The lowest cross member at the front of a truck's cabinet frame joins two upright posts and sets the frame down on the chassis. The posts' inner faces are 803 mm apart, and the posts are 40 mm wide and 20 mm deep. Two 16 mm pillars with M6 threads carry it, 385 mm either side of the centre and 10 mm behind the posts' front faces; their tops are level with the posts' lower ends. A front panel lies on the posts' front faces and needs two M5 fixings here, 160 mm either side of the centre and 10 mm above the pillars, worked from outside only. Allow 450 N down one post, for the frame's weight and a 400 N blow on the emergency stop above it. We need 100 a year.

A 20 x 20 x 3 mm steel tube, sawn to 803 mm, fits between the posts, lies flush with their front faces and centres itself over the pillars. It welds to the posts without brackets.

Each post stands 36.5 mm outside its pillar, so 450 N bends the tube by 16 N m. Through the screw holes, its weakest place, that is about 36 N/mm².

At each pillar the upper wall has an 11 mm hole and the lower one 7.5 mm. The M6 screw's head drops through the first and bears on the second, so tightening clamps solid wall on pillar and cannot squash the tube. The 7.5 mm hole gives the welded frame some play. For the panel, two 7 mm holes in the front wall take blind rivet nuts, as nobody can hold a nut inside.

The model, in CadQuery:

```python
"""Foot rail. The lowest cross rail, about its middle: x across, front toward -y, z up, with the pillars' tops at z = -10.
At each pillar the screw's head passes the upper wall and bears on the lower one."""

import cadquery as cq

ROOMY = {5: 6.5, 6: 7.5}  # for screws that go into a weldment
COUNTERBORE = {6: 11}
SIDES = (-1, 1)
SEAM_X = 421.5
RAIL_SCREW_X = 160
TUBE_WIDE, TUBE, TUBE_WALL, TUBE_CORNER = 40, 20, 3, 4
CAGE_FOOT_X = 385
RIVET_NUT = (7, 12)


def make_tube(width, height, length):
    bore = (
        cq.Workplane("XY")
        .box(length, width - 2 * TUBE_WALL, height - 2 * TUBE_WALL)
        .edges("|X")
        .fillet(TUBE_CORNER - TUBE_WALL)
    )
    return cq.Workplane("XY").box(length, width, height).edges("|X").fillet(TUBE_CORNER).cut(bore)


def make_cross_rail():
    return (
        make_tube(TUBE, TUBE, 2 * SEAM_X - TUBE_WIDE)
        .faces("<Y")
        .workplane(origin=(0, 0, 0))
        .pushPoints([(s * RAIL_SCREW_X, 0) for s in SIDES])
        .hole(RIVET_NUT[0], 2 * TUBE_WALL)
    )


rail = (
    make_cross_rail()
    .faces(">Z")
    .workplane(origin=(0, 0, 0))
    .pushPoints([(s * CAGE_FOOT_X, 0) for s in SIDES])
    .cboreHole(ROOMY[6], COUNTERBORE[6], TUBE / 2)
)

result = rail
```
